Where the lead leaves a small outdoor servo, splashes and dust must stay out and the cores must not chafe on the case.

The case wall is 1 mm thick. Its hole has round ends and measures 3.7 × 1.8 mm, with a 0.3 mm lead-in on the inside. The lead is three separate cores of 0.9 mm, lying side by side along the hole's length. Inside, 6 mm is free in that direction. Two screw bosses, 2.75 mm across, stand 2.3 mm to one side of the hole's middle and 3.1 mm either way along it.

The part goes in from the inside, before the lead is threaded through it, and has to stay put when the lead is moved about. We need 30,000 a year.

It has to deform to go in and then seal on both the wall and the lead, so it is moulded in EPDM, which stands weather.

The wall sits in a groove. The neck is 4.0 × 2.1 mm and 1 mm long, squeezed 0.3 mm by the hole. Outside, a nose of 4.5 × 2.6 mm overlaps the hole by 0.4 mm all round; its far edge is rounded so that it pushes through. Inside, a flange of 5.6 × 3.7 mm, 0.8 mm thick, stops it from following the nose. The two screw bosses dent its edge by about 0.1 mm.

The lead's slot is 2.7 mm long, the width of three cores, and only 0.7 mm high, so the rubber grips the 0.9 mm cores. The order of fitting helps: empty, the part folds enough to snap in, and once the lead fills the slot the nose can no longer collapse and pull out.

The part in CadQuery (millimetres):

```python
"""Grommet. Its origin lies on the inside of the rear wall. It snaps in while it is empty; the lead then keeps it from collapsing."""

import cadquery as cq

WALL = 1
EXIT_W = 2.6
EXIT_L = 4.5
EXIT_H = 1
FLANGE, FLANGE_T, GROOVE = 0.55, 0.8, 0.25  # the wall sits in a groove between the grommet's nose and its flange
LEAD_SQUEEZE = 0.2
CORE_D = 0.9


def prism(length, width, start, end):
    """Extrudes an oblong from Z = start to Z = end."""
    return cq.Workplane("XY", origin=(0, 0, start)).slot2D(length, width, 90).extrude(end - start)


nose_z = -WALL - EXIT_H
grommet = (
    prism(EXIT_L, EXIT_W, -WALL, nose_z)
    .faces("<Z")
    .edges()
    .fillet(0.3)
    .union(prism(EXIT_L - 2 * GROOVE, EXIT_W - 2 * GROOVE, 0, -WALL))
    .union(prism(EXIT_L + 2 * FLANGE, EXIT_W + 2 * FLANGE, 0, FLANGE_T))
    .cut(prism(3 * CORE_D, CORE_D - LEAD_SQUEEZE, FLANGE_T, nose_z))  # drawn free: it grips the lead
)

result = grommet
```
